A toothed belt drives a robot's wrist. This plate holds the belt's motor and lets a fitter tension the belt.

Heights are from the plate's seat in the housing, outward.

- Seat: a flat recess 210 mm across, round a 138 mm square opening. Four M8 threads on a 172 mm circle, two of them on the belt's line.
- Motor: hangs inward through the opening, its flange level with the seat. Spigot 109.9 mm, 5 mm high; four M8 screws on a 145 mm circle, at 45° to the belt's line, entering from the motor's side and reaching 11 mm past its flange.
- Adjustment: 3 mm each way along the belt.
- The belt's near edge runs at 27 mm.
- Motor torque: 43 N m peak, on a pulley of 30.6 mm pitch radius.
- Dry, closed room. 200 a year.

Because the motor's screws come from its own side, this plate has to hold their threads. At 12 mm thick it takes the full 11 mm of each M8 in 6061-T6. With washers and screw heads on top it stands 21.6 mm high, 5.4 mm below the belt.

Four slots, 9 mm wide and 15 mm long, lie along the belt's line and give the 3 mm each way. At peak the belt's two strands differ by 43 / 0.0306 = 1400 N. The plate feels their sum: 2800 N if each is first tightened to 1400 N, so that the slack one stays taut. Four M8 screws tightened to 20 kN each hold about 9.6 kN by friction, so the plate doesn't creep. The washers spread the heads' load over the slots.

The disc is 202 mm across and can move 3 mm in its recess without touching. Its middle hole is 110.4 mm, an easy fit on the spigot, as the belt forgives small errors. Laser cutting makes outline, hole and slots together; only the threads follow. In the dry room its surface can stay bare.

The part in FreeCAD (millimetres):

```python
"""J5 motor plate."""

import math
import FreeCAD as App
import Part
from FreeCAD import Vector


def polar(r, angle):
    return (r * math.cos(math.radians(angle)), r * math.sin(math.radians(angle)))


def ring(count, pcd, start=0):
    return [polar(pcd / 2, start + 360 * k / count) for k in range(count)]


WRIST_MOTOR_SPIGOT = 110
WRIST_MOTOR_SCREW, WRIST_MOTOR_SPOTS = 8, ring(4, 145, 45)
J5_PLATE, J5_PLATE_SPOTS, BELT_TRAVEL = (202, 12), ring(4, 172), 3


def oval(r, apart, at=(0, 0)):
    """Two arcs and their tangents; the second centre lies apart along u."""
    u, v = at
    p = [
        Vector(u, v + r, 0), Vector(u - r, v, 0), Vector(u, v - r, 0),
        Vector(u + apart, v - r, 0), Vector(u + apart + r, v, 0), Vector(u + apart, v + r, 0),
    ]
    edges = [Part.Arc(*p[:3]), Part.LineSegment(p[2], p[3]), Part.Arc(*p[3:]), Part.LineSegment(p[5], p[0])]
    return Part.Face(Part.Wire([e.toShape() for e in edges]))


diameter, thick = J5_PLATE
sheet = Part.makeCylinder(diameter / 2, thick)

windows = [Part.makeCylinder((WRIST_MOTOR_SPIGOT + 0.4) / 2, thick)]
# the slots tension the belt
windows += [oval(4.5, 2 * BELT_TRAVEL, (u - BELT_TRAVEL, v)).extrude(Vector(0, 0, thick)) for u, v in J5_PLATE_SPOTS]
holes = [Part.makeCylinder(WRIST_MOTOR_SCREW / 2, thick + 2, Vector(u, v, -1)) for u, v in WRIST_MOTOR_SPOTS]

result = sheet.cut(windows + holes)
Part.show(result)
```
